The battery and the equipment of a quadcopter lie strapped on its upper deck: 19 N at rest, up to 45 N in a hard climb. Design that deck as light as you can.

It rests on eight posts with M3 threads, at (±16, -70), (±10.5, ±36) and (±10.5, 83), in mm from the aircraft's centre, nose toward -y. Nothing may stand up under the battery. Two upright camera plates, 2.5 thick, reach up into it with tabs 3.3 long and 1.8 high at (±10.75, -61) and (±10.75, -49). Forward of y = -78.3 the same plates rise to the deck's top face. The camera between them tilts up by 40°; its lens, 14 across, then stands up to 1.5 above the deck's underside, forward of y = -77.

Behind the battery, around y = 60, a plug of 16.5 x 9 on two thick leads has to pass through in assembly. The propellers turn at the deck's own height, 89 in radius about (±111.5, ±96.5).

2,000 a year, for outdoor use.

The longest span under the load is 72 mm, between the middle posts. With all 45 N at mid-span the moment is 45 x 72 / 4 = 810 N mm. The plate is 31 mm wide there, and its triangular openings take at most 18 mm of that. The remaining 13 x 2 mm section sees about 93 MPa, a fifth of 7075-T6's yield. So 2 mm is enough, even with the openings that lighten it.

The outline and openings are laser-cut. The eight screw holes are then countersunk at 90° to 6.72 mm. That sink is 1.76 mm deep, so it just fits the sheet and leaves the heads flush.

An 11 x 31 mm slot lets the plug through. The widest place, 41 mm across the nose, still clears the propellers by over 5 mm. Slots of 2.8 x 4.6 mm take the camera plates' tabs, which end below the top face. The middle pair of slots, at y = -55, stays empty and only saves weight.

The part in CadQuery (millimetres):

```python
"""Top plate."""

import math
import cadquery as cq

TOP_T = 2
CHEEK_T = 2.5
FRONT_POST, MID_POST, REAR_POST = (16, -70), (10.5, 36), (10.5, 83)
M3_CLEAR = 3.2
M3_SINK = 6.72
CORNERS = [(1, -1), (-1, -1), (-1, 1), (1, 1)]  # front left, front right, rear right, rear left
TOP_HALF = [(7, -69.5, 7), (9.3, -78, 1.2), (16, -77, 6), (21.5, -71, 5), (19, -65.5, 4), (14.8, -62.5, 3), (14.8, -44, 6), (16.3, -37, 8), (15.5, -29, 10),
            (15.5, 28, 8), (18, 36, 7), (15, 44, 6), (12.5, 67, 5), (16, 75, 5), (14.5, 88.5, 4), (7.5, 88.5, 2.5), (4.5, 80, 3)]
TOP_NOSE_WINDOWS = [[(-9, -46.5, 1.1), (9, -46.5, 1.1), (6, -41, 2), (-6, -41, 2)], [(-4.5, -51, 1.1), (4.5, -51, 1.1), (4.5, -48.3, 1.1), (-4.5, -48.3, 1.1)],
                    [(-7.5, -52.8, 1.1), (0, -61, 1.1), (7.5, -52.8, 1.1)]]
TOP_NOSE_DROP = [(1.3, -63, 1.2), (7, -56.5, 1.1), (7.3, -68.6, 1.2), (2.5, -67.3, 1.2)]
TRUSS_Y = 0  # the truss of triangles is mirrored about this line
TRUSS = [[(1.5, 1.5), (10.5, 1.5), (1.5, 12.6)], [(10.5, 6.4), (10.5, 25.6), (2.7, 16)], [(1.5, 19.4), (9.2, 29), (1.5, 38)]]
TRUSS_R = 1.1
LEAD_SLOT_W, LEAD_SLOT_Y = 11, (43, 74)
CAMERA_W = 19  # the standard 19 mm "micro" camera bay, M2 side screws
CHEEK_X = (CAMERA_W + CHEEK_T) / 2
SLOT_W = 2.8
SLOT_L = 4.6
TOP_SLOTS_Y = (-61, -55, -49)


def outline(corners):
    """A closed wire from corners (x, y, radius): straight sides and tangent arcs."""
    turns = []
    for before, (x, y, r), after in zip([corners[-1], *corners], corners, [*corners[1:], corners[0]]):
        at = cq.Vector(x, y)
        back, on = (cq.Vector(*before[:2]) - at).normalized(), (cq.Vector(*after[:2]) - at).normalized()
        half = back.getAngle(on) / 2
        run = r / math.tan(half)
        turns.append((at + back * run, at + (back + on).normalized() * (r / math.sin(half) - r), at + on * run))
    wire = cq.Workplane("XY").moveTo(turns[-1][2].x, turns[-1][2].y)
    for start, middle, end in turns:
        wire = wire.lineTo(start.x, start.y).threePointArc((middle.x, middle.y), (end.x, end.y))
    return wire.close()


def flipped(corners, sx=-1, sy=1):
    return [(sx * x, sy * y, *rest) for x, y, *rest in corners]


def whole(half):
    return half + flipped([c for c in half if c[0]])[::-1]


def pair(at):
    return [(at[0], at[1]), (-at[0], at[1])]


def four(at):
    return [(sx * at[0], sy * at[1]) for sx, sy in CORNERS]


def truss(count):
    """The openings behind the truss line, and the first count of their mirror images before it."""
    return [[(sx * x, TRUSS_Y + sy * y, TRUSS_R) for x, y in opening] for sx in (1, -1) for sy in (1, -1) for opening in TRUSS[:len(TRUSS) if sy > 0 else count]]


TOP_SCREWS = pair(FRONT_POST) + four(MID_POST) + pair(REAR_POST)

plate = outline(whole(TOP_HALF)).extrude(TOP_T)
for w in (*TOP_NOSE_WINDOWS, TOP_NOSE_DROP, flipped(TOP_NOSE_DROP), *truss(3)):
    plate = plate.cut(outline(w).extrude(TOP_T))

cheek_slots = (
    cq.Workplane("XY")
    .pushPoints([at for y in TOP_SLOTS_Y for at in pair((CHEEK_X, y))])
    .rect(SLOT_W, SLOT_L)
    .extrude(TOP_T)
    .edges("|Z")
    .fillet(1)
)
lead_slot = (
    cq.Workplane("XY")
    .center(0, sum(LEAD_SLOT_Y) / 2)
    .rect(LEAD_SLOT_W, LEAD_SLOT_Y[1] - LEAD_SLOT_Y[0])
    .extrude(TOP_T)
    .edges("|Z")
    .fillet(3)
)

result = (
    plate.cut(cheek_slots)
    .cut(lead_slot)
    .faces(">Z")
    .workplane(origin=(0, 0, TOP_T))
    .pushPoints(TOP_SCREWS)
    .cskHole(M3_CLEAR, M3_SINK, 90)
)
```
